Design the rod that carries an air cylinder's piston and pushes the customer's load. Z = 0 is the shoulder the load's nut runs up to; Z runs toward the piston.

Ahead of the shoulder the customer needs M12 × 1.25, 24 mm long, and just behind it flats 13 mm across. With the rod retracted, a 16 mm lip seal sits at Z 13 to 21.5 and a bush of 16.01 mm bore at Z 22.5 to 38.5. The rod slides 100 mm outward from there at up to 1 m/s.

The piston stack starts at Z 162.5 and is 63 mm long. Its bores are 12 to 12.1 mm for the first 58 mm, narrowing to 8.4 mm at the far end. A sleeve on its front, of 16.1 mm bore, reaches forward over the rod to Z 141. Two 12 × 1.5 O-rings in the stack seal on the rod. An M8 × 1 nut, 6.8 mm high, clamps it at 9 N m.

Loads: 1,257 N push, 1,056 N pull, no side load. Wet surroundings; 3,000 a year.

The rod is turned from 316 bar, which stands the wet, then ground to 15.96 mm and polished, because it runs in a lip seal and a bush with 0.05 mm of play.

At the front, a relief of 10.2 mm diameter ends the M12 thread so the load's nut reaches the shoulder. It is the thinnest front section: 1,257 N over 82 mm² is 15 MPa. A taper from 14.6 mm over 1.5 mm leads the rod into its seal. The flats are 6 mm long. Square ends would leave steps 1.5 mm high, whose sharp edges could cut the seal's lip when the rod is first pushed through it, so each flat runs out in a 30° ramp, 2.6 mm long. The ramps end at Z 8.6, 4.4 mm clear of the seal when retracted. Polishing after the grinding rounds the edges of the flats and ramps.

At the rear, the rod steps down to an 11.96 mm seat that centres the stack and gives the O-rings a smooth surface. A short cone leads to the M8 × 1 thread, which starts 2.7 mm before the nut so that the nut clamps the stack. At 9 N m it pulls about 5.6 kN, five times the load, at 5,600 / 39 = 144 MPa.

The part in FreeCAD (millimetres):

```python
"""Piston rod."""

import FreeCAD as App
import Part
from FreeCAD import Vector

STROKE = 100
BODY_L = 105 + STROKE  # ISO 15552 L8, between the mounting faces
EDGE = 0.5  # usual chamfer
THREAD_EDGE = 0.9
ROD_D = 16
ROD_FIT_D = 15.96  # f8
ROD_OUT = 30  # ISO 15552 WH
ROD_THREAD, ROD_THREAD_L = (12, 1.25), 24  # ISO 15552 KK, AM
ROD_RELIEF = (10.2, 2.5)  # diameter, width
ROD_LEAD = (14.6, 1.5)  # lead-in for the rod seal
FLATS_AF, FLATS_L = 13, 6  # ISO 15552 SW
FLATS_RAMP = 2.6  # length of the 30 degree ramp that lifts the rod seal's lip off a flat; polishing rounds the edges
STUD_D = 11.96
STUD_THREAD, STUD_THREAD_L, STUD_RUN_OUT, STUD_TIP = (8, 1), 11, 2, 1.5
STUD_STEP = 2  # length of the cone from thread to seat
PISTON_NUT = (13, 6.8)  # ISO 8673: across flats, height; at 9 N m on threadlocker
HUB_END = 17
SLEEVE_L = 26
SLEEVE_FLANGE = 3
FACE_X = BODY_L / 2
PISTON_X = STROKE / 2
SHOULDER_X = -FACE_X - ROD_OUT
ROD_L = PISTON_X - HUB_END - SLEEVE_FLANGE - SHOULDER_X
STUD_L = SLEEVE_FLANGE + 2 * HUB_END + SLEEVE_L + PISTON_NUT[1] + STUD_TIP


def half_section(points):
    """Half section of a round piece, from (diameter, height) points."""
    corners = [Vector(0, d / 2, z) for d, z in points]
    return Part.Face(Part.makePolygon(corners + corners[:1]))


ROD_FRONT = [(ROD_THREAD[0] - 2 * THREAD_EDGE, -ROD_THREAD_L), (ROD_THREAD[0], THREAD_EDGE - ROD_THREAD_L),
             (ROD_THREAD[0], -ROD_RELIEF[1]), (ROD_RELIEF[0], -ROD_RELIEF[1]), (ROD_RELIEF[0], 0),
             (ROD_LEAD[0], 0), (ROD_FIT_D, ROD_LEAD[1])]
SEAT_END = ROD_L + STUD_L - STUD_THREAD_L - STUD_RUN_OUT
ROD_REAR = [(STUD_THREAD[0] - 2 * THREAD_EDGE, ROD_L + STUD_L), (STUD_THREAD[0], ROD_L + STUD_L - THREAD_EDGE), (STUD_THREAD[0], SEAT_END),
            (STUD_D, SEAT_END - STUD_STEP), (STUD_D, ROD_L),
            (ROD_FIT_D - 2 * EDGE, ROD_L), (ROD_FIT_D, ROD_L - EDGE)]

section = half_section([(0, -ROD_THREAD_L), *ROD_FRONT, *ROD_REAR[::-1], (0, ROD_L + STUD_L)])
part = section.revolve(Vector(0, 0, 0), Vector(0, 0, 1), 360)
for side in (1, -1):
    corners = [Vector(-ROD_D, side * y, z) for y, z in (
        (FLATS_AF / 2, 0), (ROD_D / 2, 0), (ROD_D / 2, FLATS_L + FLATS_RAMP), (FLATS_AF / 2, FLATS_L))]
    flat = Part.Face(Part.makePolygon(corners + corners[:1]))
    part = part.cut(flat.extrude(Vector(2 * ROD_D, 0, 0)))

result = part.removeSplitter()
Part.show(result)
```
